This part turns with the thigh in an unpowered walking aid and loads a spring as the leg goes back. Datum: hip axis, with x along the arm that moves the leg.

- Arm: lies flat against one face and drives through two 3 mm pins at (8.5, ±4). A 10 mm bush for the pivot sits in this part.
- Roller: 16 across, crowned, centre 17.5 from the axis at rest, guided radially. It stands 176.5° from the arm when help must begin and 252.5° at the rear end of the swing. Before 176.5° it must not move.
- Spring behind the roller: 25 N/mm, compressed 1.0 to 7.25 mm at rest depending on the setting, solid 9 mm further on at the highest.
- Peak torque: 3.1 N m at the rear end, highest setting.
- Notches 7.6 wide let it pass the roller's guide.
- 2.6 million strides, greased. Left and right units are mirrored; 20,000 a year.

The roller's rest position fixes the base circle: 17.5 − 8 = 9.5 mm. From there one arc of 20 mm radius forms the flank. Over the 76° of work it lifts the roller 6.0 mm and ends at 9.2 mm per radian. That gives (7.25 + 6.04) × 25 = 332 N, and 332 × 9.2 = 3.1 N m, with 3 mm left before the spring closes. The flank spans 59°, of which contact uses 55°.

Contact force is about 360 N. Spread over the 5.2 mm flat of the edge, that is already some 670 MPa, and more under a crowned roller, so the surface must be hard. A flat profile with through holes suits pressing and sintering in this number. The cam is then hardened and the bush's seat ground.

It is 6 mm thick, which leaves 0.8 mm a side in the notches. A tail round the pins leaves 2.3 mm of wall. Both faces are alike, so the same cam turned over serves the other hip. The bevelled edges let the roller ride on at assembly.

The model, in OpenSCAD:

```openscad
// Cam.

$fn = 180;

eps = 0.01;
LEAD_IN = 0.3;  // chamfer at the mouth of a seat
// of the thigh in its strap, from standing upright
FLEXION = 86;
MOST_FLEXION = 120;
MOST_EXTENSION = 25;
NECK_ANGLE = 150;  // of the roller, from forward, about the hip axis
BUSH_OD = 10;
CAM_R = 9.5;
CAM_T = 6;
CAM_FLANK_R = 20;
CAM_FLANK_ARC = 59;
CAM_NOSE_R = 2;
CAM_TAIL = 4.5;
CAM_LEAD = 0.4;
CAM_LAND = 0.15;
CAM_PIN_D = 3;
CAM_PINS = [[8.5, 4], [8.5, -4]];
CAM_ENGAGES = 51;
CAM_OFFSET = CAM_FLANK_R - CAM_R;

SWING = MOST_FLEXION + MOST_EXTENSION;
ARM_ANGLE = NECK_ANGLE - 180 + SWING / 2 - (MOST_FLEXION - FLEXION);  // the swing is centred opposite the roller
CAM_ANGLE = NECK_ANGLE - ARM_ANGLE + FLEXION - CAM_ENGAGES;  // where the flank begins, from the arm

function polar(r, angle) = r * [cos(angle), sin(angle)];

// Points along an arc; first = 1 leaves out the start, where it continues another arc.
function arc(centre, r, start, sweep, first = 0) =
    let (n = ceil(sweep * $fn / 360))
    [for (i = [first:n]) centre + polar(r, start + sweep * i / n)];

// A base circle, a flank of one arc, a nose, and a tail for the two pins. x along the arm.
module cam_outline(inset = 0) {
    centre = polar(-CAM_OFFSET, CAM_ANGLE);
    end = CAM_ANGLE + CAM_FLANK_ARC;
    nose = centre + polar(CAM_FLANK_R - CAM_NOSE_R, end);
    tail = [CAM_TAIL, 0];
    span = tail - nose;
    back = atan2(span.y, span.x) - acos((CAM_NOSE_R - CAM_R) / norm(span));
    polygon(concat(
        arc([0, 0], CAM_R - inset, 90, CAM_ANGLE - 90),
        arc(centre, CAM_FLANK_R - inset, CAM_ANGLE, CAM_FLANK_ARC, first = 1),
        arc(nose, CAM_NOSE_R - inset, end, back + 360 - end, first = 1),
        arc(tail, CAM_R - inset, back, 90 - back)
    ));
}

module cam() {
    difference() {
        union() {
            linear_extrude(CAM_T - 2 * CAM_LEAD, center = true)
                cam_outline();
            hull() {  // lead-in for the roller, which is set down along z at assembly
                linear_extrude(CAM_T - 2 * CAM_LEAD, center = true)
                    cam_outline(CAM_LAND);
                linear_extrude(CAM_T, center = true)
                    cam_outline(CAM_LAND + CAM_LEAD);
            }
        }
        cylinder(d = BUSH_OD, h = CAM_T + 2 * eps, center = true);
        for (side = [0, 1])  // lead-in, with a land for the punch
            mirror([0, 0, side])
                translate([0, 0, CAM_T / 2 - LEAD_IN])
                    cylinder(r1 = BUSH_OD / 2 + 0.2, r2 = BUSH_OD / 2 + 0.2 + LEAD_IN + eps, h = LEAD_IN + eps);
        for (pin = CAM_PINS)
            translate(pin)
                cylinder(d = CAM_PIN_D, h = CAM_T + 2 * eps, center = true);
    }
}

cam();
```
